Two of these hold down the lid of a patch panel, and an installer must be able to undo them with bare fingers. Take the lid's top face as z 0.

The lid is 0.8 thick and has a slot of 4 x 3.4 for each screw. Right under it stands a post with an M3 thread 20 deep. The screw may sit up to 0.5 off the slot's centre, along its length, and must still bear on both ends. The next unit in the rack starts 13.2 above the lid. Some installers will reach for a flat screwdriver anyway. The load is only finger torque, in dry indoor air. That makes 40,000 a year.

A neck 6 across covers the 4 mm slot by 1.0 at each end, and by 0.5 when the screw sits fully to one side. It is 1.4 high and lifts the knob clear of the lid for the fingertips.

The knob is 9 across and 6 high, with 30 straight flutes for grip, a rounded top and a 1 mm screwdriver slot. The whole head stands 7.4 high, well under the next unit. Of the 6 mm thread, 5.2 engages the post, over one and a half diameters.

Forty thousand a year suits cold heading: the shank is extruded and the head upset from soft C10C wire, then slotted, knurled and thread rolled. The form steps outward only, without undercuts. Blackening is enough protection indoors.

CAD program (CadQuery, mm):

```python
"""Thumb screw."""

import cadquery as cq

SCREW_D = 3
KNOB_D, KNOB_H, KNOB_R, NECK_D, NECK_H = 9, 6, 2, 6, 1.4
KNOB_THREAD, KNOB_SLOT, FLUTES, FLUTE_DEPTH = 6, (1, 1.2), 30, 0.3

knob = (
    cq.Workplane("XY", origin=(0, 0, NECK_H))
    .circle(KNOB_D / 2)
    .extrude(KNOB_H)
    .faces(">Z")
    .edges()
    .fillet(KNOB_R)
)
flutes = (  # straight knurl
    cq.Workplane("XY", origin=(0, 0, NECK_H))
    .polarArray(KNOB_D / 2, 0, 360, FLUTES)
    .polygon(4, 2 * FLUTE_DEPTH)
    .extrude(KNOB_H)
)
neck = cq.Workplane("XY").circle(NECK_D / 2).extrude(NECK_H)
thread = cq.Workplane("XY").circle(SCREW_D / 2).extrude(-KNOB_THREAD)
slot = cq.Workplane("XY", origin=(0, 0, NECK_H + KNOB_H - KNOB_SLOT[1])).box(
    KNOB_D, *KNOB_SLOT, centered=(True, True, False)
)

result = knob.cut(flutes).union(neck).union(thread).cut(slot)
```
